This part lets nitrogen, at up to 1 bar gauge, into a vacuum chamber by hand, and must hold vacuum when shut. It mounts behind a panel 1.77 mm thick with a 12.5 mm hole; the panel's face is the datum. An M8 x 1 stem comes in from the front. Shut, its thread reaches 11.5 mm behind the face, and a 1 mm O-ring on its nose seals in a 5 mm bore, 23.8 mm behind the face. Four turns lift it 4 mm. A sealed guide, 8.9 mm across and 10 mm long, starts 1 mm in front of the face, held by an M12 x 1 cap. Two G1/8 fittings with 8 mm studs and 14 mm copper rings connect gas in line with the stem, and the chamber at a right angle, 17.5 mm behind the face. 600 a year.

A copper ring needs a flat face, and the side connection would have none on round bar. So the body is sawn from 31.75 x 19.05 mm flat bar and turned from both ends; only the side port is milled. C360 brass cuts freely and seals well on copper.

In front, one M12 x 1 neck takes both the panel nut and the cap, with a 9 mm bore for the guide. Then follow the M8 thread and a wider relief, which lets the tap run out.

The O-ring must not be cut as it enters its bore, so a lead-in of 20 degrees a side opens from 5 to 6 mm, with rounded edges. The side passage, 4 mm wide, enters above it, so the ring shuts off the gas.

The bar's width is needed too: the side port's floor ends 5.6 mm from the axis, leaving 1.4 mm of wall to the relief.

CAD program (build123d, mm):

```python
"""Vent valve body. The panel's face is z = 0, and its front is toward +z; FRONT below is only the side port's way."""

import math
from typing import NamedTuple
from build123d import *

FRONT = (-1, 0, 0)
DOWN = (0, 0, -1)
STANDING = (Align.CENTER, Align.CENTER, Align.MIN)
HANGING = (Align.CENTER, Align.CENTER, Align.MAX)
STOUT = 1.52
LARGE_TUBE = 9.525
SMALL_TUBE = 6.35
PIPE_THREAD = {LARGE_TUBE: (13.16, 1.337), SMALL_TUBE: (9.73, 0.907)}  # G1/4 and G1/8, ISO 228: diameter, pitch
PORT_DEPTH = {LARGE_TUBE: 12.5, SMALL_TUBE: 8.5}
SPOT_FACE, SPOT_DEPTH = {LARGE_TUBE: 20, SMALL_TUBE: 16}, 0.3  # the rings' seats, ISO 1179-1
TAP_RUN_OUT = 3
PIPE_RUN_OUT = 1.7
OVERLAY_T = 0.25
PANEL_T = STOUT + OVERLAY_T
NECK_TOP = 10
PACKING_FLOOR = 1
SEAT_ANGLE, SEAT_LAND, SEAT_BLEND = 40, 0.5, 0.5  # the O-ring's lead-in, ISO 3601-2: 20 degrees a side, 1.4 long, both edges rounded
RELIEF_OVER = 0.4  # the room under the stem's thread is so much wider than it


class Valve(NamedTuple):
    """An angle valve with a soft seat."""
    z: float
    tube: float
    stub_end: float
    grommet: tuple
    knob: tuple  # wheel, hub, how far it stands out
    panel_nut: tuple  # across flats, high
    cap: float
    stem: float
    bar: tuple  # along the side port, and across it
    neck: float
    packing: float  # the bore that takes the gland
    stem_seal: float  # this and the next two are the O-rings' bores
    gland_seal: float
    seat_seal: float
    thread: float
    pitch: float
    engaged: float
    relief: float  # three pitches under the thread, for the tap's lead and for the stem to run on
    seat: float
    thread_end: float  # this and the next three from the panel's face
    side_port: float
    seat_at: float
    end: float


VENT = Valve(z=130, tube=SMALL_TUBE, stub_end=513, grommet=(11, 6.4, 14), knob=(37, 18, 42), panel_nut=(17, 4), cap=15.875,
             stem=4.76, bar=(31.75, 19.05), neck=12, packing=9, stem_seal=4.5, gland_seal=6.5, seat_seal=3.4, thread=8, pitch=1, engaged=8.5,
             relief=3.15, seat=5, thread_end=-11.5, side_port=-17.5, seat_at=-21, end=-35)
PASSAGE = {LARGE_TUBE: 7, SMALL_TUBE: 4}  # drilled on from a port's floor


def at(x, y, z, way, across=None):
    """A place whose own z points along way, and whose own x along across."""
    return Plane((x, y, z), x_dir=across, z_dir=way).location


def turned(*profile):
    """A solid about z, from (diameter, z) points."""
    with BuildPart() as part:
        with BuildSketch(Plane.XZ):
            Polygon(*[(d / 2, z) for d, z in profile], align=None)
        revolve(axis=Axis.Z)
    return part.part


def drill_point(d):
    return d / 2 / math.tan(math.radians(59))


def tap_drill(d, pitch):
    return round(d - pitch, 1)


def tapped(d, pitch, depth, run_out=TAP_RUN_OUT, flat=False):
    """The room of a blind tapped hole, down from z = 0; the drill goes run_out pitches further."""
    core, floor = tap_drill(d, pitch), -round(depth + run_out * pitch, 1)
    return turned((0, 0), (0, floor if flat else floor - drill_point(core)), (core, floor), (core, -depth), (d, -depth), (d, 0))


def pipe_port(tube, flat=True):
    return tapped(*PIPE_THREAD[tube], PORT_DEPTH[tube], PIPE_RUN_OUT, flat)


def spot_face(tube):
    """The room over a port's sealing face, which lies on z = 0."""
    with BuildPart() as part:
        Cylinder(SPOT_FACE[tube] / 2, SPOT_DEPTH, align=STANDING)
    return part.part


def seat_cone(v, d):
    """The point (d, z) of the cone that leads the stem's O-ring into the seat's bore, and then stops the stem."""
    return d, v.seat_at + (d / 2 - v.seat / 2 - SEAT_LAND) / math.tan(math.radians(SEAT_ANGLE / 2))


def seat_section(v):
    """Half of the room under the stem's thread: the seat's bore, its rounded lead-in, and the tap drill's point."""
    core, mouth = tap_drill(v.thread, v.pitch), v.seat + 2 * SEAT_LAND
    lead_in = [(d / 2, z) for d, z in (seat_cone(v, v.seat), seat_cone(v, mouth))]
    with BuildSketch(Plane.XZ) as section:
        Polygon((0, v.end), (v.seat / 2, v.end), *lead_in, (core / 2, v.seat_at + drill_point(core - mouth)),
                (core / 2, v.thread_end), (0, v.thread_end), align=None)
        fillet([section.vertices().sort_by_distance(corner)[0] for corner in lead_in], SEAT_BLEND)
    return section.sketch


def body_ports(v):
    """The port under the seat takes the gas, the one at -x leads to the chamber."""
    return [at(0, 0, v.end, DOWN), at(SPOT_DEPTH - v.bar[0] / 2, 0, v.side_port, FRONT)]


v = VENT

with BuildPart() as part:
    with Locations((0, 0, v.end)):
        Box(*v.bar, -PANEL_T - v.end, align=STANDING)
        Cylinder(v.neck / 2, NECK_TOP - v.end, align=STANDING)
    chamfer(part.edges().group_by(Axis.Z)[-1], 0.7)
    add(turned((0, v.thread_end), (v.thread, v.thread_end), (v.thread, PACKING_FLOOR), (v.packing, PACKING_FLOOR),
               (v.packing, NECK_TOP - 1), (v.packing + 0.8, NECK_TOP), (0, NECK_TOP)), mode=Mode.SUBTRACT)
    revolve(seat_section(v), Axis.Z, mode=Mode.SUBTRACT)
    with Locations((0, 0, v.thread_end)):
        Cylinder((v.thread + RELIEF_OVER) / 2, v.relief, align=HANGING, mode=Mode.SUBTRACT)
    with Locations(body_ports(v)):
        add(pipe_port(v.tube), mode=Mode.SUBTRACT)
    with Locations(body_ports(v)[1]):
        add(spot_face(v.tube), mode=Mode.SUBTRACT)
        Hole(PASSAGE[v.tube] / 2, v.bar[0] / 2 - SPOT_DEPTH)

result = part.part
```
